A ham stand's arm turns and locks on this part, which is welded to the arm's underside.

- The arm is 30 mm wide, and its underside lies 8.5 mm from the pivot axis.
- The boss sits between two plates 35 mm apart.
- At the far plate it meets a fixed ring of 75 radial teeth with 60° flanks, 20 to 30 mm across, up to 0.9 mm deep in mesh. The pitch plane is 1.6 mm inside the plate. A tooth gap on the boss must lie parallel to the arm's underside.
- To unlock, it slides at least 1.6 mm away from those teeth.
- From the near side a bush, 13.9 mm across and 28 mm long with 0.5 mm end chamfers, carries the boss and pushes it home with 3.2 kN. When locked, the bush must still stand proud of the near plate, which is 5 mm thick. An M8 stud runs through everything.
- Tilt moment up to 43 N·m, often greasy.
- 3,000 a year.

Since the boss is welded to the arm and plated with it, I choose mild steel S235, turned and bored from bar, with the flat and the teeth milled.

A 38 mm drum cut 8.5 mm from its axis gives a flat 34 mm wide. Weld beads at its two edges share 43 N·m as 1.3 kN each.

From near end to pitch plane it is 31.3 mm long, which leaves 2.1 mm of slide. The bush's seat is 14 mm wide and 20 mm deep. So 8 mm of bush stands out, enough to cross the gap and the plate with 0.9 mm to spare. At the seat's floor the bore narrows to 8.5 mm for the stud. The shoulder left there carries 3.2 kN at about 43 MPa.

The teeth stand on a ring raised by 1 mm, so that the cutter runs out freely. Their crests are bevelled to 90° ridges, which slide off each other instead of jamming tip to tip.

The part in FreeCAD (millimetres):

```python
"""Boss. A drum with a flat for the arm, teeth on one end and the bush's seat in the other.

Origin where the pivot axis, Z, meets the teeth's pitch plane; the far plate lies toward +Z, the arm toward -Y.
"""

from math import radians, tan
import FreeCAD as App
import Part
from FreeCAD import Vector

EDGE = 0.5  # chamfer on turned pieces
BUSH_HOLE = 14
BOSS_D, BOSS_L, BOSS_FLAT = 38, 31.3, 8.5
TEETH, TEETH_D, TEETH_BORE, TOOTH_ANGLE = 75, 30, 20, 60  # Hirth teeth, which hold however greasy they are
CREST_ANGLE, CREST_SHARE = 90, 0.8  # the crests are bevelled to ridges, which clear the roots and can't stand on each other
TOOTH_TIP = 0.6
TOOTH_RECESS = 0.5
BOSS_STEP = 1
BUSH_SEAT = 20
BOSS_HOLE = 8.5
TOOTH_SLOPE = tan(radians(90 / TEETH)) / tan(radians(TOOTH_ANGLE / 2))
CREST_SLOPE = tan(radians(180 / TEETH)) / tan(radians(CREST_ANGLE / 2)) - CREST_SHARE * TOOTH_SLOPE
TOOTH_CUTS = [(TOOTH_ANGLE, TOOTH_SLOPE), (CREST_ANGLE, CREST_SLOPE)]


def tooth_gap(angle, slope):
    """One V groove along X, whose root runs up to the middle of the pitch plane, z = 0."""
    along = Vector(1, 0, -slope).normalize()
    up = Vector(slope, 0, 1).normalize()
    depth = TOOTH_TIP + BOSS_STEP
    half = Vector(0, depth * tan(radians(angle / 2)), 0)
    root = along * (TEETH_BORE / 2 - 1)
    top = root + up * depth
    profile = Part.makePolygon([root, top + half, top - half, root])
    return Part.Face(profile).extrude(along * ((TEETH_D - TEETH_BORE) / 2 + 2))


def tooth_ring(thickness):
    """A disc with a ring of radial teeth on top."""
    disc = Part.makeCylinder(TEETH_D / 2, TOOTH_TIP + thickness, Vector(0, 0, -thickness))
    bore = Part.makeCylinder(TEETH_BORE / 2, TOOTH_TIP + TOOTH_RECESS, Vector(0, 0, -TOOTH_RECESS))
    ring = disc.cut(bore)
    for angle, slope in TOOTH_CUTS:
        gap = tooth_gap(angle, slope)
        gaps = [gap.rotated(Vector(0, 0, 0), Vector(0, 0, 1), i * 360 / TEETH) for i in range(TEETH)]
        ring = ring.cut(gaps)
    return ring


bottom = Vector(0, 0, -BOSS_L)
boss = Part.makeCylinder(BOSS_D / 2, BOSS_L - BOSS_STEP, bottom)
boss = boss.makeChamfer(EDGE, [e for e in boss.Edges if isinstance(e.Curve, Part.Circle)])
boss = boss.cut(Part.makeCylinder(BUSH_HOLE / 2, BUSH_SEAT, bottom))
boss = boss.cut(Part.makeCone(BUSH_HOLE / 2 + EDGE, BUSH_HOLE / 2, EDGE, bottom))
boss = boss.fuse(tooth_ring(BOSS_STEP))
boss = boss.cut(Part.makeCylinder(BOSS_HOLE / 2, BOSS_L, bottom))
flat = Part.makeBox(2 * BOSS_D, BOSS_D, 3 * BOSS_L, Vector(-BOSS_D, -BOSS_FLAT - BOSS_D, -1.5 * BOSS_L))

result = boss.cut(flat).removeSplitter()
Part.show(result)
```
